- Here a syringe needle empties itself and is then washed inside and out with methanol or similar solvents.
- Datum: top of an 8 mm thick stand; x = 0, y = 0 is the leftmost point the needle reaches in use, 2 mm short of its end stop. It moves only along x and comes straight down.
- Needle: 0.5 mm in diameter, wetted over 20.5 mm.
- Stand: opening x -6.2 to 18.7, y ±6.2, with 4 mm corners; M4 thread at (-3, 12.5), 8 mm deep.
- Room above: x -12 to 20, y ±20, height 27 mm. Below: 30 mm, including tubes.
- Two tubes of 1.6 mm, one bringing solvent and one sucking waste away. Each has an M6 flat-bottom fitting with a 9 mm finger nut, done up from below.
- Surplus solvent must not run over the machine.
- 200 a year.

Emptying and washing need separate holes, or the needle would be washed in its own waste. Both lie on the needle's line: a funnel at x = 0 and a well 13 mm to its right. That spacing leaves 4 mm between the finger nuts below.

The block is milled from acetal, which withstands methanol and takes threads.

The well is a 3.2 mm bore, 23 mm deep. A channel 1.5 mm deep and 2.4 mm wide leads from its mouth to the funnel, so the level stands at 21.5 mm, above the 20.5 mm to be washed, and the surplus drains itself. The narrow bore keeps a filling to about 0.2 mL. The funnel's mouth is 12.5 mm wide to catch drops.

The body is 30 x 38 x 22 mm. A foot 12 mm deep passes through the stand and brings the ports 4 mm below it, where fingers can reach the nuts. One M4 screw, its head sunk 8 mm, holds the block, and the foot stops it turning.

CAD program (FreeCAD, mm):

```python
"""Rinse block. z = 0 is the top of the stand; the brief's x = 0, y = 0 lies at x = -246, y = 22 here."""

import FreeCAD as App
import Part
from FreeCAD import Vector

UP = Vector(0, 0, 1)
DOWN = Vector(0, 0, -1)
CLEAR = {3: 3.4, 4: 4.5, 6: 6.6}
COUNTERBORE = {3: 6.0, 4: 8.0, 6: 11.0}
NEEDLE_Y = 22
FUNNEL_X, RINSE_WELL_X, RINSE_BLOCK_SCREW, RINSE_BLOCK_H = -246, -233, (-249, 34.5), 22
RINSE_FOOT, RINSE_FOOT_H, PORT_THREAD, PORT_DEPTH = (-252, -227.5, 16, 28), 12, 7, 9.5
WELL_DEPTH, WEIR = 23, (2.4, 1.5)  # 21.5 of the needle are washed, of 20.5 that a vial wets; the surplus runs over the weir into the funnel


def block(x0, x1, y0, y1, z0, z1, r=0):
    """A box; r rounds its upright edges."""
    box = Part.makeBox(x1 - x0, y1 - y0, z1 - z0, Vector(x0, y0, z0))
    if r:
        box = box.makeFillet(r, [e for e in box.Edges if e.BoundBox.ZLength > (z1 - z0) / 2])
    return box


def holes(shape, points, way, d, depth):
    """Holes into the face that looks along way."""
    for p in points:
        shape = shape.cut(Part.makeCylinder(d / 2, depth, p, way * -1))
    return shape


def counterbored(shape, points, way, m, depth, through):
    shape = holes(shape, points, way, CLEAR[m], through)
    return holes(shape, points, way, COUNTERBORE[m], depth)


def countersunk(shape, points, way, d, across_mouth):
    """A 90 degree cone at the mouth of holes of d."""
    for p in points:
        shape = shape.cut(Part.makeCone(across_mouth / 2, d / 2, (across_mouth - d) / 2, p, way * -1))
    return shape


def up(points, z):
    return [Vector(x, y, z) for x, y in points]


h, funnel, well = RINSE_BLOCK_H, (FUNNEL_X, NEEDLE_Y), (RINSE_WELL_X, NEEDLE_Y)
piece = block(-257, -227, 3, 41, 0, h, 1)
piece = piece.fuse(block(*RINSE_FOOT, -RINSE_FOOT_H, 0, 4)).removeSplitter()  # through the stand, so that fingers reach the fittings
piece = holes(piece, up([funnel, well], h), UP, 2.5, h + RINSE_FOOT_H)
piece = holes(piece, up([funnel, well], h), UP, 3.2, WELL_DEPTH)
piece = countersunk(piece, up([funnel], h), UP, 3.2, 12.5)
piece = holes(piece, up([well], h), UP, 5.2, 4)
piece = countersunk(piece, up([well], h), UP, 5.2, 6.8)
piece = piece.cut(block(FUNNEL_X, RINSE_WELL_X, NEEDLE_Y - WEIR[0] / 2, NEEDLE_Y + WEIR[0] / 2, h - WEIR[1], h))
piece = holes(piece, up([funnel, well], -RINSE_FOOT_H), DOWN, 6, PORT_THREAD)  # M6 flat-bottom ports
piece = holes(piece, up([funnel, well], -RINSE_FOOT_H), DOWN, 5, PORT_DEPTH)
piece = counterbored(piece, up([RINSE_BLOCK_SCREW], h), UP, 4, 8, h)

result = piece.removeSplitter()
Part.show(result)
```
